Holds and guides the half nut of a quick-release vise. Datum: the screw's axis, and the front wall of the window in the vise's body.
- Window: 82.2 mm long, 35 mm wide, corner radii 6.5. The block enters from below. The front wall reaches from 44 to 25 mm below the axis.
- Seat facing down, 44 mm below the axis, in a recess from 16 mm ahead of the wall to 98 mm behind it, also 35 mm wide. M6 holes 7.5 mm ahead and 89.5 mm behind, 8 mm either side of the middle.
- A sliding channel passes over it: 39 mm wide, round-topped, 30 mm above the axis.
- Screw: 21.9 mm across; needs guiding on both sides of the nut.
- Half nut: 60 × 25.8 mm, upright edges chamfered 0.7 mm, centred 40 mm behind the wall, slides up and down. Its springs stand on a plate 52 mm below the axis.
- The screw pulls the nut forward with 13 kN.
- Greased; 4,000 a year.

The nut's 13 kN must reach the body without loading small screws. So the block is a closed box whose front face bears on the window's wall, with a 10 mm wall between nut and window. It is sand cast on its side in ductile iron, then milled, drilled, broached and blackened.

The box is 82 mm long and 34.8 mm wide, with its corners cut off by 6.5 mm to pass the window's radii. Its top is rounded and stays inside the channel.

The broached slot is 60.15 × 26 mm: 0.15 mm of play along the screw, so little backlash, and 0.2 mm across. Its 1 mm corner radii are too large for the nut's 0.7 mm chamfers: with the nut centred, its front edges meet the radii 0.02 mm before its face meets the wall, so the 13 kN starts on two edges. The radii must come down to 0.6 mm at most. A 22.5 mm bore through both end walls guides the screw.

The nut pulls above the place where the wall supports the block, so the block wants to tip forward. A flange 8 mm thick reaches 14 mm beyond either end: the rear presses up on its seat, and the front screws keep the other end from dropping.

The part in CadQuery (millimetres):

```python
"""Nut block.

x runs forward along the screw and z points up. The window's front wall lies at x = 133, and the screw's axis at y = 0, z = 158.
"""

import cadquery as cq

STOCK = 2
M6_HOLE = 6.6
SCREW_Z = 158
LEVER_X = 93
NUT_L = 60
NUT_PLAY = 0.15
BLOCK_REAR = 51
BLOCK_FRONT = 133
BLOCK_W = 34.8
BLOCK_Z = 106
BLOCK_TOP = 177
BLOCK_CHAMFER = 6.5
FLANGE_L = 14
FLANGE_Z = 114
BLOCK_SCREW_OUT = 7.5
BLOCK_SCREW_Y = 8
SLOT_W = 26
SLOT_R = 1
GUIDE_D = 22.5
FLANGE = (BLOCK_REAR - FLANGE_L, BLOCK_FRONT + FLANGE_L)
BLOCK_SCREWS = [(x, y) for x in (BLOCK_REAR - BLOCK_SCREW_OUT, BLOCK_FRONT + BLOCK_SCREW_OUT) for y in (-BLOCK_SCREW_Y, BLOCK_SCREW_Y)]
SLOT_X = LEVER_X - NUT_PLAY / 2  # the screw draws the nut against the front of its slot


def arch(width, bottom, top, x0, x1):
    """A round-topped section that runs along x."""
    r = width / 2
    return (
        cq.Workplane("YZ", origin=(x0, 0, 0))
        .moveTo(-r, top - r)
        .threePointArc((0, top), (r, top - r))
        .lineTo(r, bottom)
        .lineTo(-r, bottom)
        .close()
        .extrude(x1 - x0)
    )


def chamfered(x0, x1, width, corner):
    """Corners (x, y) of a rectangle with its own corners cut off, clockwise from the rear."""
    y = width / 2
    return [(x0 + corner, -y), (x0, corner - y), (x0, y - corner), (x0 + corner, y), (x1 - corner, y), (x1, y - corner), (x1, corner - y), (x1 - corner, -y)]


flange = (
    cq.Workplane("XY", origin=(0, 0, BLOCK_Z))
    .polyline(chamfered(*FLANGE, BLOCK_W, BLOCK_CHAMFER))
    .close()
    .pushPoints(BLOCK_SCREWS)
    .circle(M6_HOLE / 2)
    .extrude(FLANGE_Z - BLOCK_Z)
)

block = (
    cq.Workplane("XY", origin=(0, 0, BLOCK_Z))
    .polyline(chamfered(BLOCK_REAR, BLOCK_FRONT, BLOCK_W, BLOCK_CHAMFER))
    .close()
    .extrude(BLOCK_TOP + STOCK - BLOCK_Z)
    .intersect(arch(BLOCK_W + 2 * STOCK, 0, BLOCK_TOP, *FLANGE))
)

guide = (
    cq.Workplane("YZ", origin=(FLANGE[0], 0, SCREW_Z))
    .circle(GUIDE_D / 2)
    .extrude(FLANGE[1] - FLANGE[0])
)

slot = (
    cq.Workplane("XY")
    .center(SLOT_X, 0)
    .rect(NUT_L + NUT_PLAY, SLOT_W)
    .extrude(BLOCK_TOP + 1)
    .edges("|Z")
    .fillet(SLOT_R)
)

result = flange.union(block).cut(guide).cut(slot)
```
